This is the cushion of a sit-up board. It is glued to a 9 mm plywood core, 293 mm wide and about 785 mm long. The core's upper face is an arc of 1,033.5 mm radius that runs into a straight 352 mm long at the high end. Six tee-nut flanges, 19 mm across, stand 1.3 mm proud of it.

A 0.7 mm leathercloth cover is drawn over the cushion, and its outer top edge should be rounded to 7 mm. A user of up to 100 kg sits, lies and rolls on it. Thirty thousand a year are needed.

Foam moulded to the arch fits the core without being forced, so the glue doesn't have to hold a bent slab down. The pad is 28 mm thick throughout, and the nuts' flanges sink into its underside. Sitting on 300 x 200 mm, a 1,000 N user presses it with about 17 kPa.

The outline follows the core, with 28.3 mm corners. The top edge is rounded to 6.3 mm; with 0.7 mm of cloth over it, that gives the 7 mm asked for. The lower edge stays sharp and meets the plywood.

It is foamed in a shut mould that parts along the underside. Foam this soft comes out without draft, so the sides are straight. At 0.15 g/cm³ the pad weighs just under 1 kg, a good share of the board.

The part in CadQuery (millimetres):

```python
"""Pad.

The spine is the bench's bent 40 mm square tube, which carries the board.
The origin lies in the middle of that tube, 33.5 mm below the pad's underside;
y runs toward the high end and z points up through the pad.
"""

import math
import cadquery as cq

TUBE = 40
STEEP, SLOPE = 43, 13  # rise at the low and at the high end
SPINE_R, ARC_FROM, SPINE_END = 1000, 50, 1150
ARC_TO = ARC_FROM + SPINE_R * math.radians(STEEP - SLOPE)
STRAP_T = 4
BOARD_AT, BOARD_FRONT, BOARD_REAR = 400, 262, 530
BOARD_W, BOARD_CORNER, BOARD_EDGE, PIPING_D = 300, 32, 7, 3
BACKING_T, CORE_T, PAD_T, COVER_T = 0.5, 9, 28, 0.7
UNDERSIDE = TUBE / 2 + STRAP_T
CORE_LOW = UNDERSIDE + BACKING_T
PAD_LOW = CORE_LOW + CORE_T
CORE_INSET = PIPING_D + COVER_T


def on_board(station, height=0):
    """The (y, z) of a place on the spine's arc or its high end, seen from the board."""
    turned = (min(station, ARC_TO) - BOARD_AT) / SPINE_R
    beyond = max(station - ARC_TO, 0)
    r = SPINE_R + height
    return (
        r * math.sin(turned) + beyond * math.cos(turned),
        r * math.cos(turned) - beyond * math.sin(turned) - SPINE_R,
    )


def arch(low, high):
    """A wide band that follows the spine between two heights."""
    under, over = [
        [on_board(s, h) for s in (ARC_FROM, BOARD_AT, ARC_TO, SPINE_END)]
        for h in (low, high)
    ]
    return (
        cq.Workplane("YZ")
        .moveTo(*under[0])
        .threePointArc(under[1], under[2])
        .lineTo(*under[3])
        .lineTo(*over[3])
        .lineTo(*over[2])
        .threePointArc(over[1], over[0])
        .close()
        .extrude(BOARD_W, both=True)
    )


low = PAD_LOW
high = PAD_LOW + PAD_T
inset = CORE_INSET
edge = BOARD_EDGE - COVER_T
width = BOARD_W - 2 * inset

slab = (
    cq.Workplane("XY", origin=(0, (BOARD_REAR - BOARD_FRONT) / 2, 0))
    .box(width, BOARD_FRONT + BOARD_REAR - 2 * inset, BOARD_W)
    .edges("|Z")
    .fillet(BOARD_CORNER - inset)
    .intersect(arch(low, high))
)

# the top rim, without the line across the top where the arc runs out
result = (
    slab.faces()
    .filter(lambda f: f.normalAt().z > 0.5)
    .edges()
    .filter(lambda e: e.BoundingBox().xlen < width - 1)
    .fillet(edge)
)
```
